- A mower's deck is a 4 mm steel sheet with folded side walls, 570 mm apart inside; the folds have a 4 mm inner radius. An engine stands on it and shakes it at 47 Hz.
- This piece stiffens the sheet from below, from wall to wall, under the two front lugs that the deck hangs by.
- It stands 135 mm ahead of the crankshaft. The lugs are 489 mm apart.
- Two lengthwise stiffeners butt against its rear face, 112 mm to each side.
- The cutter's highest parts sweep past 69 mm below the sheet.
- Load: about 240 N of hung weight between the lugs, plus the shaking.
- Wet grass and stones. 500 a year.

Stiffness matters more than strength here, and depth buys it cheapest. A flat bar on edge, 50 mm deep and 4 mm thick, has a second moment of 4 × 50³ / 12 = 41,700 mm⁴. A 100 mm strip of the sheet alone has 533 mm⁴.

The 240 N load at mid-span gives 29 N m and only 18 MPa. The depth leaves 19 mm to the cutter.

The rib is laser cut from S235 and is 569.6 mm long, so it slips between the walls with 0.2 mm at each end and can be welded to them. Its upper corners are cut off by 6 mm to clear the folds. Otherwise they would hold it off the sheet. It has no holes or flanges, where wet cuttings could lodge. It is powder coated with the deck.

CAD program (build123d, mm):

```python
"""Cross rib, from side wall to side wall under the front lugs.

Drawn lying flat: the origin is in the middle of the edge that meets the sheet, on the front face.
x runs across the mower, y points up and z rearward.
"""

import math
from build123d import *

SIDES = (-1, 1)  # left, right
SLIP = 0.2  # gap to the deck's side wall at each end, for welding
DECK_W = 578
DECK_T = 4
RIB_H = 50
length = DECK_W - 2 * (DECK_T + SLIP)
corners = SIDES

relief = DECK_T + 2
with BuildPart() as rib:
    with BuildSketch() as outline:
        Rectangle(length, RIB_H, align=(Align.CENTER, Align.MAX))
        chamfer([v for v in outline.vertices().group_by(Axis.Y)[-1] if math.copysign(1, v.X) in corners], relief)
    extrude(amount=DECK_T)

result = rib.part
```
